Carries two wings and two front legs under a turning toy. Datum: spin axis and this part's top face, z = 0; y to the rear.

- Gear tray above: flat at z 0; 8.8 mm tube down to z -3; two 2.5 mm pins, 2.8 long, at (±8, 0).
- Fixed dome below: crown at z -3.4.
- Legs: two upright holes each for 2 mm square pins, 6.8 deep, at (±34, -32) and 6 mm inward, splayed 29 degrees from y.
- Wings: eyes at (±43, -11), 8.8 outside. Bore 6.2 up to z 3.5, then 5.85, narrowing to 5.78 at z 7.4. Tail toward the centre, 2.4 wide, 11 long, 2.9 high.
- The toy's ring above the wings' eyes: underside at z 9.4 at the lowest. The eyes are 8.7 high, so the ring keeps the wings on their pegs.
- Wings swing 15 degrees each way and stay where set.
- If the toy tips, one leg takes 1.1 N, 52 mm from the axis.
- Push fits by hand. 200,000 yearly.

Only 3.4 mm is free above the dome, so the frame is a flat ABS plate 3 mm thick. A 22 mm hub has a 9.6 mm hole for the tray's tube. A beam 13.6 mm wide runs to the wings, and two 7 mm arms run to the legs. With 1.1 N on a foot, an arm sees about 1.1 x 41 / 10.5 = 4.3 MPa at the hub.

The legs go on 2 mm square pegs, two for each, so they can't turn. The tray's pins enter gripping holes in the hub.

Each wing turns on a 6 mm peg, 6.5 high and split by a 1 mm slit. The eye is loose round the peg's stiff root and 0.09 mm tight above it, where the halves can spring. That makes steady friction without a separate spring. Two studs, 3.2 mm high, stop the wing's tail at 15 degrees each way.

All pegs point up, so they form in one half of the tool. Beside each wing peg is a short finger with a square hole.

CAD program (FreeCAD, mm):

```python
"""Landing frame. Here z = 0 is the plate's underside; the brief's datum, its top face, is at z = 3."""

import math
import FreeCAD as App
import Part
from FreeCAD import Vector

RIB = 1.0
DRAFT = 1
CRUSH, SLIP = 0.08, 0.1  # a push fit is tight on three flats or on crush ribs, and clear elsewhere
LEAD_IN = 0.3
SLIT = 1.0  # makes a stud, peg or eye springy
PEG_D = 2.5
PEG_LENGTH = 2.8
CENTRE = (0, 0)
TRAY_PEG_X = 8
GEAR_T, GEAR_HUB_D, GEAR_PASS_D, GEAR_ARM_W, GEAR_PAD_W = 3, 22, 9.6, 7, 4.6
STRUT_AT = (34, 32)
STRUT_SPLAY = 29
STRUT_PEG, STRUT_PEGS = 2, [(0, 0), (-6, 0)]  # along the leg: the outer peg, and one 6 mm inward
WING_AT, WING_PEG_D, WING_EYE_D, WING_SWING = (43, -11), 6, 8.8, 15
WING_ROOT_T = 3.2
WING_PEG_H = 6.5
WING_TAIL, WING_STOP = (11, 2.4), (5, 10.5, 2.4)  # length, width; from, to, width
WING_FINGER, FINGER_HOLE = (6.4, -5, 5), 2.2  # x, y, width
GEAR_BEAM = (80, 13.6)  # carries the wings
Z = Vector(0, 0, 1)
FRONT_STRUTS = [App.Placement(Vector(hand * STRUT_AT[0], -STRUT_AT[1], 0), App.Rotation(Z, hand * STRUT_SPLAY - 90)) for hand in (-1, 1)]
INSET = GEAR_T * math.tan(math.radians(DRAFT))  # what the draft takes off the plate's sides at its underside


def place(shape, at, angle=0):
    return shape.transformed(App.Placement(Vector(at[0], at[1], 0), App.Rotation(Z, angle)).toMatrix())


def block(length, width, start, end, taper=DRAFT):
    """A centred rectangle drawn out from one level to another, narrowing by the draft."""
    inset = abs(end - start) * math.tan(math.radians(taper))
    low, high = (0, inset) if end > start else (inset, 0)
    a, b = length / 2, width / 2
    wedge = Part.makeWedge(low - a, min(start, end), low - b, high - b, high - a,
                           a - low, max(start, end), b - low, b - high, a - high)
    return wedge.rotated(Vector(0, 0, 0), Vector(1, 0, 0), 90)


def disc(d, angle=360):
    """A round of the plate, or a sector of one, narrowing towards the underside."""
    return Part.makeCone(d / 2 - INSET, d / 2, GEAR_T, Vector(0, 0, 0), Z, angle)


def strip(length, width):
    """A strip of the plate along x, with drafted sides and upright ends."""
    top, bottom = width / 2, width / 2 - INSET
    section = Part.makePolygon([
        Vector(0, -bottom, 0), Vector(0, bottom, 0),
        Vector(0, top, GEAR_T), Vector(0, -top, GEAR_T), Vector(0, -bottom, 0),
    ])
    return Part.Face(section).extrude(Vector(length, 0, 0))


def bar(start, end, width):
    """A strip from one point to another, with a round far end."""
    along = end - start
    angle = math.degrees(math.atan2(along.y, along.x))
    return [place(strip(along.Length, width), start, angle), place(disc(width, 180), end, angle - 90)]


def beam(at, length, width, corner):
    """A drafted rectangle of the plate with round corners."""
    a, b = length / 2 - corner, width / 2 - corner
    parts = [
        place(strip(2 * a, width), (at[0] - a, at[1])),
        place(strip(2 * b, length), (at[0], at[1] - b), 90),
    ]
    for i, (sx, sy) in enumerate([(1, 1), (-1, 1), (-1, -1), (1, -1)]):
        parts.append(place(disc(2 * corner, 90), (at[0] + sx * a, at[1] + sy * b), 90 * i))
    return parts


def peg(solid, end):
    """A peg or tenon with a lead-in at its tip."""
    return solid.makeChamfer(LEAD_IN, [e for e in solid.Edges if e.CenterOfMass.z > end - 0.01])


def polygon_prism(sides, inner_radius, height, rotation=0):
    radius = inner_radius / math.cos(math.pi / sides)
    angles = [math.radians(rotation + 360 * i / sides) for i in range(sides)]
    points = [Vector(radius * math.cos(a), radius * math.sin(a), 0) for a in angles]
    return Part.Face(Part.makePolygon(points + points[:1])).extrude(Vector(0, 0, height))


def peg_pin(at, d=PEG_D, crush=CRUSH):
    """A six-sided hole for a round peg or shaft. Every other flat is tight, so that its boss gives in bending."""
    pin = polygon_prism(6, (d + SLIP) / 2, GEAR_T).common(polygon_prism(3, (d - crush) / 2, GEAR_T, 30))
    # The cone that opens a hole's mouth.
    depth = LEAD_IN + SLIP
    mouth = Part.makeCone(d / 2 + LEAD_IN - depth, d / 2 + LEAD_IN, depth, Vector(0, 0, GEAR_T - depth))
    return place(pin.fuse(mouth), at)


x, y = WING_AT
plan = [place(disc(GEAR_HUB_D), CENTRE, -90)]
plan += beam((0, y), *GEAR_BEAM, RIB)
for strut in FRONT_STRUTS:
    outer, inner = [strut.multVec(Vector(at[0], at[1], 0)) for at in STRUT_PEGS]
    plan += bar(Vector(0, 0, 0), inner, GEAR_ARM_W)
    plan += bar(inner, outer, GEAR_PAD_W)
holes = [Part.makeCone(GEAR_PASS_D / 2 + INSET, GEAR_PASS_D / 2, GEAR_T)]
finger_end = math.hypot(*WING_FINGER[:2])
for hand in (1, -1):
    at = (hand * x, y)
    angle = math.degrees(math.atan2(WING_FINGER[1], hand * WING_FINGER[0]))
    plan.append(place(disc(WING_EYE_D + 2 * RIB), at, angle))
    finger = block(finger_end + WING_EYE_D / 2, WING_FINGER[2], GEAR_T, 0)
    finger.translate(Vector((finger_end - WING_EYE_D / 2) / 2, 0, 0))
    plan.append(place(finger, at, angle))
    hole = block(FINGER_HOLE, FINGER_HOLE, GEAR_T, 0, -DRAFT)
    hole.translate(Vector(finger_end - FINGER_HOLE, 0, 0))
    holes.append(place(hole, at, angle))
    holes.append(peg_pin((hand * TRAY_PEG_X, 0)))

frame = plan[0].multiFuse(plan[1:]).removeSplitter()
for hole in holes:
    frame = frame.cut(hole)

raised = []
for strut in FRONT_STRUTS:
    for at in STRUT_PEGS:
        corner = Vector(at[0] - STRUT_PEG / 2, at[1] - STRUT_PEG / 2, GEAR_T)
        tenon = peg(Part.makeBox(STRUT_PEG, STRUT_PEG, PEG_LENGTH, corner), GEAR_T + PEG_LENGTH)
        raised.append(tenon.transformed(strut.toMatrix()))
for hand in (1, -1):
    at = (hand * x, y)
    tip = WING_PEG_D / 2 - WING_PEG_H * math.tan(math.radians(DRAFT / 2))
    wing_peg = peg(Part.makeCone(WING_PEG_D / 2, tip, WING_PEG_H, Vector(0, 0, GEAR_T)), GEAR_T + WING_PEG_H)
    wing_peg = wing_peg.cut(block(WING_EYE_D, SLIT, GEAR_T, GEAR_T + WING_PEG_H, -DRAFT / 2))  # its halves spring against the wing's eye
    raised += [place(half, at) for half in wing_peg.Solids]
    for way in (1, -1):  # the wing's tail swings between two stops
        near, far, width = WING_STOP
        stop = block(far - near, width, GEAR_T, GEAR_T + WING_ROOT_T, DRAFT / 2)
        stop.translate(Vector((near + far) / 2, way * (WING_TAIL[1] + width) / 2, 0))
        raised.append(place(stop, at, 90 + hand * 90 + way * WING_SWING))

result = frame.multiFuse(raised).removeSplitter()
Part.show(result)
```
